A spectrophotometer's wall shell holds its sample bay and rear sockets; 3,000 a year. Positions in mm right, back and up from the bench under the round front's centre:

- Base: rim z 36, 385×355, with a lip inside the shell up to z 38.8; pillars (-30, 60), (48, 60), z 47.5; drain hole 9 wide at (-8, 85.5), z 50.
- Top: rim z 108; its drip lip, 1.2 thick, laps into the tub down to z 105.2.
- Tray: stands at z 61.5, over 6×3 magnets 1 mm below it at (31, -43), (-42, -15), (-32, 73), (38, 73).
- Beam: y 73, z 97, passage 9 left, 14 right, through silica panes 22×25×1.
- Lid's skirt: down to z 81.3, inside radius 83.5. No daylight. Catch striker 24×6×1 at the front.
- Rear sockets for a flat 3 mm panel: 8 round at x 27 and 19.8×13.1 at x 55, z 60; 14.8×16.4 at x 29 and 55, z 83.
- Trim at the left front: 1.5 thick, flush.
- Type label: field 46×12 on the front at x 194, z 87.5.
- Spills never reach the optics. Wiped with 70% ethanol.

Spills decide this part. The bay is a tub moulded in one piece with the outer wall, so there is no joint below the panes for water to find. PC-ABS is light, and 3,000 a year carries the mould.

The outer wall is 3 mm and leans 3 degrees, which frees it from the tool; the tub has 2.5 mm. The beam passes through notches that are open at the top, so they need no slides. Their feet lie at z 87, 25.5 mm above the tub's floor, and the panes are sealed behind them on flat lands. A spout carries water 5 mm down into the base's drain hole.

Around the front a lip rises to z 84 inside the lid's skirt. They overlap by 2.7 mm, so daylight has no straight way in there. But the lip ends at x 34 on the right and y 9 on the left. Beyond it the lid's edge runs up to z 108 with nothing behind the gap, and bare slits 1 to 1.5 mm wide would let daylight into the bay. The right one goes on level, 1 mm high, between the rim and the lid's front, and is open to the bay as far as x 67. So the lid's designer is asked for a strip of soft black foam 2 mm thick on the lid's edge along both slits, on the right as far as the lid's corner at x 74. It laps the lip's ends by 5 mm, and the edge is cut 0.7 mm higher on the flat there, where the gap is only 0.3 mm. The shut lid squeezes the foam by a quarter to a half. The lid has neither the foam nor the higher cut yet, and until it has both, daylight gets in past the lip's ends. The tub's floor is thinned to 1 mm over the magnets.

The rear wall is bowed, so the sockets get a flat panel, 3 mm thick. Behind the trim the wall steps inward and keeps its thickness, except at the tub's flat front, right of x 36. There the tub's face and the outer wall lean toward each other, so this front stands at y -72.5 at the floor: the wall has 4.9 mm just above the floor, 3.5 mm at z 81 and 1.6 mm at the rim. The thick foot may sink a little, but only behind the trim and the tray. With the front at y -74.5, nothing would be left above z 103, and from x 51 to 67 only the trim would close the top 5 mm. The tray's designer is asked to move the tray's flat front back by the same 2 mm. As drawn, that front would stand 1.4 mm inside the wall and the tray wouldn't go in, so it must move before the mould is cut.

Slides form the rear panel, the trim's edge and the type label's field, which is sunk 0.4 mm and would catch in the tool.

CAD program (CadQuery, mm):

```python
"""Shell."""

import cadquery as cq
from math import copysign, cos, radians, sin, sqrt, tan


def polar(r, angle):
    return r * cos(radians(angle)), r * sin(radians(angle))


def slope(angle):
    return tan(radians(angle))


def along(a, b, t):
    """The point t times as far from a as b is."""
    return a[0] + (b[0] - a[0]) * t, a[1] + (b[1] - a[1]) * t


def rect(x0, x1, y0, y1, r=0):
    return [(x0, y0, r), (x1, y0, r), (x1, y1, r), (x0, y1, r)]


WALL, LEAN, DRAFT = 3, 3, 1  # walls and laps inside
SEAM_Z = 36
BELT_Z = 108
DECK_Z = 131
NOSE_R, LAP, LAP_PLAY = 88, 3, 0.2
FLANKS = [polar(NOSE_R, 294), (235.5, -79, 12, 6000), (234, 257, 12, 1830), (-148, 257, 12, 3100), (-135, 18, 12)]
# the flanks run on into the round nose
OUTLINE = [along(FLANKS[1], FLANKS[0], 1.2), *FLANKS[1:], along(FLANKS[-1], polar(NOSE_R, 171), 2)]
LABEL = (194, 87.5, 46, 12)
REAR = cq.Plane((43, 265.2, 60), (-1, 0, 0), (0, *polar(1, LEAN)))  # flat panel for the supply
JACK_AT, SWITCH_AT, SWITCH_CUT = (16, 0), (-12, 0), (19.8, 13.1)  # the rocker's cut-out for a 3 mm panel
PANEL_AT, PANEL_SIZE, DATA_AT, DATA_CUT = (0, 12), (58, 48), [(14, 23), (-12, 23)], (14.8, 16.4)  # USB-B and Ethernet
TRIM_T = 1.5
TRIM_END = 11
TRIM_EDGE = [(93, SEAM_Z), (72.5, BELT_Z), 125]
RIM_Z, LIP_Z, CUT_Y = 81, 84, 14
RAMP = [(39, RIM_Z, 3), (53, BELT_Z, 9)]
TUB_R, TUB_Z, TUB_WALL, BAY_X = 80.7, 61.5, 2.5, 66.5
BAY = [(BAY_X, 81), (46, 88.5), (-30, 88.5), (-50, 79), (-54, 47)]
# the tub's round front and its bay overlap
TUB_FRONT = [along(polar(TUB_R, 172), (-70, 15), 2.5), (*polar(TUB_R, 172), 4, TUB_R), (*polar(TUB_R, 310), 4)]
# the bay's flat front leaves 1.6 mm of wall behind the trim at the rim
TUB_BAY = [along((BAY_X, -72.5), polar(TUB_R, 296), 1.7), (BAY_X, -72.5, 4), *BAY, along(BAY[-1], (-70, 15), 1.25)]
MOUTH = [(-75, 5), (-75, -100), (BAY_X, -100), *BAY]
TUB_POSTS, DRAIN, DRAIN_Z = [(-30, 60), (48, 60)], [(-8, 85.5)], 50
DRIP_T, DRIP_ZONE = 1.2, [(-80, 22), (50, 22), (50, -68), (80, -68), (80, 100), (-80, 100)]  # the top's lip laps into the tub
PORT_W, PANE, PANE_Z = (9, 14), (22, 25, 1), 95.3  # silica panes shut the beam's notches from behind
LAND, LAND_T = [(-51.8, 64.6), (BAY_X, 64.6), (BAY_X, 81.6), (-49.675, 81.6)], TUB_WALL + 0.3
TRAY_MAGNETS, MAGNET_D, MAGNET_H = [(31, -43), (-42, -15), (-32, 73), (38, 73)], 6, 3
TUB_SKIN = 1
SKIRT_LEAN = 7
STRIKER, STRIKER_Y = (24, 1, 6), -81.5
BEAM_Y = 73
BEAM_Z = 97


def side(a, b):
    """For the side from a to b: how deep inside it a point lies, and the way inward there."""
    start, end = complex(*a[:2]), complex(*b[:2])
    inward = 1j * (end - start) / abs(end - start)
    if len(a) < 4:
        return lambda p: (((p - start) * inward.conjugate()).real, inward)
    radius = a[3]
    centre = (start + end) / 2 + inward * copysign(sqrt(radius**2 - abs(end - start) ** 2 / 4), radius)
    return lambda p: (
        radius - copysign(abs(centre - p), radius),
        copysign(1, radius) * (centre - p) / abs(centre - p),
    )


def plan(corners, inset=0):
    """The wire of an outline, with its sides moved inward by inset."""
    cross = lambda a, b: (a.conjugate() * b).imag
    xy = lambda p: (p.real, p.imag)
    sides = [side(a, b) for a, b in zip(corners, corners[1:] + corners[:1])]

    bends = []  # start, middle and end of each corner's rounding
    for corner, before, after in zip(corners, sides[-1:] + sides[:-1], sides):
        p = complex(*corner[:2])
        radius = corner[2] if len(corner) > 2 else 0
        depth = copysign(radius, cross(before(p)[1], after(p)[1])) if radius else inset
        for _ in range(8):  # the rounding's centre lies equally deep inside both sides
            (d1, n1), (d2, n2) = before(p), after(p)
            p += 1j * ((depth - d2) * n1 - (depth - d1) * n2) / cross(n1, n2)
        n1, n2 = before(p)[1], after(p)[1]
        bends.append([p + (inset - depth) * n for n in (n1, (n1 + n2) / abs(n1 + n2), n2)])

    path = cq.Workplane("XY").moveTo(*xy(bends[0][2]))
    for corner, curve, bend, following in zip(corners, sides, bends, bends[1:] + bends[:1]):
        start, (end, bend_middle, bend_end) = bend[2], following
        if len(corner) > 3:
            middle = (start + end) / 2
            depth, inward = curve(middle)
            path = path.threePointArc(xy(middle + (inset - depth) * inward), xy(end))
        else:
            path = path.lineTo(*xy(end))
        if abs(bend_end - end) > 1e-6:
            path = path.threePointArc(xy(bend_middle), xy(bend_end))
    return path.close().val()


def drafted(corners, at, z0, z1, lean, inset=0):
    """A prism from z0 to z1 that has this outline at the height at, and narrows upward by lean."""
    sections = [plan(corners, inset + (z - at) * slope(lean)).moved(cq.Location((0, 0, z))) for z in (z0, z1)]
    return cq.Workplane(obj=cq.Solid.makeLoft(sections, True))


def drafted_disc(r, at, z0, z1, lean, inset=0):
    """The same with a circle round the origin."""
    r0, r1 = (r - inset - (z - at) * slope(lean) for z in (z0, z1))
    return cq.Workplane(obj=cq.Solid.makeCone(r0, r1, z1 - z0, cq.Vector(0, 0, z0)))


def hull(z0, z1, inset=0, at=SEAM_Z, lean=LEAN):
    """The body's outline, flanks and nose, drawn up from z0 to z1."""
    return drafted(OUTLINE, at, z0, z1, lean, inset).union(drafted_disc(NOSE_R, at, z0, z1, lean, inset))


def across(corners, plane, start, end, inset=0):
    """An outline on the XZ or YZ plane, drawn out between two values of y or x."""
    way = cq.Vector(0, 1, 0) if plane == "XZ" else cq.Vector(1, 0, 0)
    wire = plan(corners)
    if inset:
        wire = wire.offset2D(-inset)[0]
    face = cq.Face.makeFromWires(wire.moved(cq.Plane.named(plane, (way * start).toTuple()).location))
    return cq.Workplane(obj=cq.Solid.extrudeLinear(face, way * (end - start)))


def boss(places, d, z_tip, z_root, lean=DRAFT):
    """Round bosses or core pins, d across at the tip, that widen toward the root."""
    length = abs(z_root - z_tip)
    origin, way = cq.Vector(0, 0, 0), cq.Vector(0, 0, 1 if z_root > z_tip else -1)
    if lean:
        pin = cq.Solid.makeCone(d / 2, d / 2 + length * slope(lean), length, origin, way)
    else:
        pin = cq.Solid.makeCylinder(d / 2, length, origin, way)
    return cq.Workplane("XY").newObject([pin.moved(cq.Location((x, y, z_tip))) for x, y in places])


def bay_zone():
    return drafted(rect(-100, 97, -100, TRIM_END + 2), SEAM_Z, SEAM_Z - 2, BELT_Z + 5, -DRAFT)


def cutaway(grow=0):
    """The low front of the bay, which the lid's skirt fills."""
    profile = [(-110, RIM_Z), *RAMP, (70, BELT_Z), (70, 125), (-110, 125)]
    return across(profile, "XZ", -110, 30, -grow).intersect(
        drafted(rect(-120, 120, -120, CUT_Y), BELT_Z, 70, 130, -3, -grow)
    )


def tub(grow=0):
    front, bay = (
        drafted(corners, TUB_Z, TUB_Z - grow, BELT_Z + 8, -DRAFT, -grow) for corners in (TUB_FRONT, TUB_BAY)
    )
    return bay.union(front)


def beam_ports(reach=6):
    """U-shaped notches for the beam in both side walls of the bay."""
    notch = lambda half: [
        (BEAM_Y - half, BEAM_Z - 10, half - 1),
        (BEAM_Y + half, BEAM_Z - 10, half - 1),
        (BEAM_Y + half + 1.5, BELT_Z + 2),
        (BEAM_Y - half - 1.5, BELT_Z + 2),
    ]
    return [across(notch(w / 2), "YZ", x - reach, x + reach) for x, w in zip((BAY[3][0], BAY_X), PORT_W)]


def trim_zone(play=0):
    foot, head, radius = TRIM_EDGE
    profile = [(-100, SEAM_Z), (*foot, 0, -radius), head, (-100, BELT_Z)]
    return across(profile, "XZ", -100, TRIM_END + play, -play)


def shell_room(inset):
    return (
        hull(SEAM_Z, BELT_Z, inset)
        .cut(bay_zone().cut(hull(SEAM_Z, BELT_Z, inset + TRIM_T)))  # the wall steps in behind the trim
        .cut(tub(min(inset, TUB_WALL)))
        .cut(cutaway(inset))
    )


def striker_slot():
    half = STRIKER[0] / 2 + 0.1
    return [
        drafted(rect(-half, half, y, -76), 0, z, 90, 0)
        for y, z in ((-90, RIM_Z), (STRIKER_Y - STRIKER[1] / 2, LIP_Z - STRIKER[2]))
    ]


def drip_zone(play=0):
    return drafted(DRIP_ZONE, BELT_Z, BELT_Z - LAP - 1, BELT_Z + 1, -DRAFT, -play)


def rear_windows():
    return (
        cq.Workplane(cq.Plane(REAR.origin, (-1, 0, 0), (0, 1, 0)))
        .pushPoints([JACK_AT])
        .circle(4.2)
        .pushPoints([SWITCH_AT])
        .rect(*SWITCH_CUT)
        .pushPoints(DATA_AT)
        .rect(*DATA_CUT)
        .extrude(5, both=True)
    )


def make_shell():
    belt = (BELT_Z - SEAM_Z) * slope(LEAN)
    x, z, w, h = LABEL
    part = hull(SEAM_Z, BELT_Z)

    # seat of the trim
    part = part.cut(trim_zone(0.2).cut(hull(SEAM_Z, BELT_Z, TRIM_T)))

    # field for the type label
    label = across(rect(x - w / 2, x + w / 2, z - h / 2, z + h / 2, 1.5), "XZ", -90, -70)
    part = part.cut(label.cut(hull(SEAM_Z, BELT_Z, 0.4)))

    part = part.cut(cutaway())

    # light-trap lip; past its ends, foam on the lid's edge is to close the slits
    sector = drafted([polar(200, 174), polar(200, 294), (0, 0)], RIM_Z, RIM_Z - 1, LIP_Z, SKIRT_LEAN)
    part = part.union(drafted_disc(82.8, RIM_Z, RIM_Z - 1, LIP_Z, SKIRT_LEAN).intersect(sector))

    part = part.cut(tub()).cut(shell_room(WALL))

    # rebate for the base's lip
    part = part.cut(
        hull(SEAM_Z, SEAM_Z + LAP, WALL / 2).cut(drafted(rect(-100, 96.5, -100, TRIM_END + 1.5), 0, 0, BELT_Z, 0))
    )

    # lip inside the top
    part = part.union(
        hull(BELT_Z, BELT_Z + LAP - LAP_PLAY, WALL / 2 + LAP_PLAY)
        .cut(hull(BELT_Z, BELT_Z + LAP, WALL + belt, at=BELT_Z, lean=-DRAFT))
        .cut(drafted(rect(-90, 80, -100, 30), 0, 0, DECK_Z, 0))
    )

    # flat lands for the panes
    part = part.union(drafted(LAND, TUB_Z, PANE_Z - PANE[1] / 2, BELT_Z, -DRAFT, -LAND_T).cut(tub(1)))

    # rebate for the top's drip lip
    part = part.cut(
        drafted(MOUTH, TUB_Z, BELT_Z - LAP, BELT_Z + 1, -DRAFT, -DRIP_T - LAP_PLAY).intersect(drip_zone(0.5))
    )

    for opening in beam_ports() + striker_slot():
        part = part.cut(opening)

    part = (
        part.union(boss(DRAIN, 7.6, DRAIN_Z - 5, TUB_Z - 1))
        .cut(boss(DRAIN, 4.4, DRAIN_Z - 5, TUB_Z))
        .union(boss(TUB_POSTS, 7.5, TUB_Z - 14, TUB_Z - 1))
        .cut(boss(TUB_POSTS, 2.7, TUB_Z - 2, TUB_Z - 14, 0.5))
        .union(boss(TRAY_MAGNETS, MAGNET_D + 4, TUB_Z - TUB_SKIN - MAGNET_H, TUB_Z - 2))
        .cut(boss(TRAY_MAGNETS, MAGNET_D + 0.1, TUB_Z - TUB_SKIN, TUB_Z - 5, 0))
    )

    # flat rear panel
    backing = (
        cq.Workplane(REAR)
        .workplane(offset=-1)
        .center(0, SEAM_Z + LAP + 2 - REAR.origin.z)
        .rect(66, BELT_Z - SEAM_Z - LAP - 2.1, centered=(True, False))
        .extrude(1 - WALL)
    )
    (px, py), (pw, ph) = PANEL_AT, PANEL_SIZE
    panel = plan(rect(px - pw / 2, px + pw / 2, py - ph / 2, py + ph / 2, 3)).moved(REAR.location)
    recess = cq.Solid.extrudeLinear(cq.Face.makeFromWires(panel), cq.Vector(0, 3, 0))
    return part.union(backing).cut(cq.Workplane(obj=recess)).cut(rear_windows())


result = make_shell()
```
